- First gear stage between a small motor and a slowly turning cleaning disc; one turn of this piece must move the wheel by one tooth.
- Wheel: acetal, 30 right-hand helical teeth, normal module 0.7, 20 degree pressure angle, helix 7.2 degrees, pitch diameter 21.17 mm, 6 mm wide. The axes cross at right angles, 13.38 mm apart.
- Motor shaft: 2.5 mm diameter, with a knurl raised to 2.56 mm over 8 mm, centred on the wheel's axis (x = 0).
- A bush supports the shaft's end; its near face is at x = -5.8 mm.
- Speed 8,400 rpm. Worst load 28 mN m and about 52 N along the shaft, in both directions.
- Greased, closed chamber.
- 200,000 a year.

The centre distance leaves a pitch diameter of 2 x 13.38 - 21.17 = 5.6 mm. A single right-hand start at module 0.7 then has a lead of 2.22 mm and matches the wheel's helix.

Brass cuts cleanly and runs well against greased acetal. The piece is turned from bar, and bore and thread are cut in one chucking, so the thread runs true at 8,400 rpm.

The thread's root is 3.85 mm across, which leaves 0.67 mm of wall over the 2.5 mm bore. That wall has to stand the press fit on the knurl, so I don't make the thread smaller. A length of 10 mm covers the whole 8 mm knurl and stops 0.8 mm short of the bush. A 0.3 mm lead-in at one end of the bore starts it on the shaft. The 0.5 mm chamfers only take down the crest at the thread's ends. The thread is 1.58 mm deep, so thin edges stay on the lower 1.08 mm; they must be deburred before the piece goes on the shaft, or brass slivers can break off into the grease.

The model, in build123d:

```python
"""Worm. Single start, right hand. The shaft runs along z here: z = 0 is the brief's x = 0, and +z points to the bush, the brief's -x."""

import math
from build123d import *

WORM_MODULE = 0.7
WORM_D = 5.6
WORM_L = 10
PRESSURE_ANGLE = 20
HELIX = math.degrees(math.asin(WORM_MODULE / WORM_D))
WORM_LEAD = math.pi * WORM_MODULE / math.cos(math.radians(HELIX))
MOTOR_SHAFT_D = 2.5


def outline(points, rounds=0):
    """A closed outline; rounds gives a radius for each corner."""
    with BuildSketch() as sketch:
        with BuildLine():
            if rounds:
                FilletPolyline(*points, radius=rounds, close=True)
            else:
                Polyline(*points, close=True)
        make_face()
    return sketch.sketch


def turned(points, rounds=0):
    """A body of revolution about z from its (radius, height) profile."""
    return Solid.revolve((Plane.XZ * outline(points, rounds)).face(), 360, Axis.Z)


WORM_TIP_R, WORM_ROOT_R = WORM_D / 2 + WORM_MODULE, WORM_D / 2 - 1.25 * WORM_MODULE
WORM_GROOVE_FLOOR, WORM_BORE, WORM_CHAMFER, WORM_LEAD_IN = 0.5, MOTOR_SHAFT_D, 0.5, 0.3

over = WORM_TIP_R + 0.1
mouth = WORM_GROOVE_FLOOR / 2 + (over - WORM_ROOT_R) * math.tan(math.radians(PRESSURE_ANGLE))
section = Plane.XZ * outline([(WORM_ROOT_R, -WORM_GROOVE_FLOOR / 2), (over, -mouth), (over, mouth), (WORM_ROOT_R, WORM_GROOVE_FLOOR / 2)])
groove = Solid.sweep(section.face(), Wire([Edge.make_helix(WORM_LEAD, WORM_LEAD, WORM_D / 2)]), is_frenet=True)
with BuildPart() as worm:
    Cylinder(WORM_TIP_R, WORM_L, rotation=(0, 0, 45))
    chamfer(worm.edges().filter_by(GeomType.CIRCLE), WORM_CHAMFER)
    for turn in range(-3, 3):
        add(Pos(0, 0, turn * WORM_LEAD) * groove, mode=Mode.SUBTRACT)
    bore, face = WORM_BORE / 2, WORM_L / 2
    add(turned([(0, -face), (bore + WORM_LEAD_IN, -face), (bore, WORM_LEAD_IN - face), (bore, face), (0, face)]), mode=Mode.SUBTRACT)

result = worm.part
```
